A loaded server of about 31 kg is drawn out of its rack by two grips on its front, one on each side. Design the grip.

It stands on a flat, upright steel front with two 3.2 mm holes, one 48 mm above the other. M3 screws come through from behind and stand 4 mm out of the surface. The rack's door closes 39 mm in front of that surface. Someone may pull one grip straight forward with 200 N. Bare hands use it, and it is the first thing a visitor sees.

Annual quantity: 6,000.

A bent rod gives a smooth grip from a single piece. I take 8 mm mild steel S235, bend it into a bow and chrome it against wear and rust from hands.

The feet are 48 mm apart to suit the holes. That leaves 40 mm between the legs, room for about two fingers. The centreline stands 28.5 mm out, so 24.5 mm is free behind the bar and the front ends at 32.5 mm, clear of the door. The bends have a 12 mm centreline radius, 1.5 times the rod, so the rod bends without cracking.

Each foot is tapped M3, 6 mm deep, for the 4 mm of screw. Masking keeps the chrome out of the threads. Taken as a bar on two supports, it sees 200 × 48 / 4 / 50.3 = 48 MPa. Each screw carries 100 N, or 20 MPa.

CAD program (FreeCAD, mm):

```python
"""Handle."""

import math

import FreeCAD as App
import Part
from FreeCAD import Vector

SIDES = (1, -1)
M3 = 3
HANDLE_SPAN = 48
HANDLE_OUT = 28.5
HANDLE_R = 12
TAP_DEPTH = 6
HANDLE_D = 8


def bow(width, out, d, radius):
    """A bow handle: its feet stand on z = 0, apart along x, and are tapped M3."""
    x = width / 2
    bend = radius * (1 - math.sqrt(0.5))
    path = Part.Wire([
        Part.makeLine(Vector(-x, 0, 0), Vector(-x, 0, out - radius)),
        Part.Arc(
            Vector(-x, 0, out - radius),
            Vector(-x + bend, 0, out - bend),
            Vector(-x + radius, 0, out),
        ).toShape(),
        Part.makeLine(Vector(-x + radius, 0, out), Vector(x - radius, 0, out)),
        Part.Arc(
            Vector(x - radius, 0, out),
            Vector(x - bend, 0, out - bend),
            Vector(x, 0, out - radius),
        ).toShape(),
        Part.makeLine(Vector(x, 0, out - radius), Vector(x, 0, 0)),
    ])
    profile = Part.Wire([Part.makeCircle(d / 2, Vector(-x, 0, 0))])
    handle = path.makePipeShell([profile], True, False)
    for bore, depth in ((M3, TAP_DEPTH), (2.5, TAP_DEPTH + 2)):
        for s in SIDES:
            handle = handle.cut(Part.makeCylinder(bore / 2, depth, Vector(s * x, 0, 0)))
    return handle


FRONT_BOW = HANDLE_SPAN, HANDLE_OUT, HANDLE_D, HANDLE_R

result = bow(*FRONT_BOW)
Part.show(result)
```
